- Mounts one bayonet receptacle on the front of a motor's connector housing.
- Datum: the receptacle's axis.
- Receptacle: neck M22, 8 mm long, with a flat 10.3 mm from the axis. Its 28.5 mm collar, with an O-ring, lies in front; a ring nut, 25 mm across and 5 mm thick, goes on behind.
- Housing: opening 26.2 mm, with an O-ring counterbore 29.6 mm across; four M3 threads on a 24.6 mm square. Button heads are 5.7 mm across.
- The next receptacle's axis is 35.4 mm away.
- The receptacle mustn't turn when a cable is coupled.
- Earth current passes from collar to housing.
- 20,000 a year, for two in each motor.

The nut needs its 5 mm of the 8 mm neck, so at most 3 mm is left for the plate. A flat stamping in DC01, 1.5 mm thick, fits easily and suits 20,000 a year.

The hole is 22.2 mm across with a flat 10.4 mm from the middle, 0.1 mm clear all round. The flat stops the receptacle from turning, both under the nut and when a cable is coupled.

The plate is 31 mm square. That covers the 29.6 mm counterbore, keeps 1.6 mm of metal outside the 3.2 mm screw holes, and leaves 4.4 mm to the plate beside it. The screw heads clear the collar by 0.3 mm.

It is powder coated, but the back, and the seats of collar and screws, stay bare for the earth path.

CAD program (CadQuery, mm):

```python
"""Receptacle plate."""

import math

import cadquery as cq

PLATE, PLATE_T, PLATE_CORNER, PLATE_SCREWS, PLATE_HOLE = 31, 1.5, 3, 24.6, 3.2  # MIL-DTL-26482, shell size 16
NECK_D = 22
NECK_FLAT = 10.3
NECK_PLAY = 0.1
PLATE_HOLES = [(i * PLATE_SCREWS / 2, j * PLATE_SCREWS / 2) for i in (1, -1) for j in (1, -1)]


def neck_face(play):
    """A receptacle's threaded neck with its flat, or the hole for it."""
    radius = NECK_D / 2 + play
    flat = NECK_FLAT + play
    half_chord = math.sqrt(radius**2 - flat**2)
    return (
        cq.Workplane("XY")
        .moveTo(-half_chord, flat)
        .threePointArc((0, -radius), (half_chord, flat))
        .close()
    )


plate = (
    cq.Workplane("XY")
    .box(PLATE, PLATE, PLATE_T, centered=(True, True, False))
    .edges("|Z")
    .fillet(PLATE_CORNER)
    .faces(">Z")
    .workplane(origin=(0, 0, PLATE_T))
    .pushPoints(PLATE_HOLES)
    .hole(PLATE_HOLE)
    .cut(neck_face(NECK_PLAY).extrude(PLATE_T))
)

result = plate
```
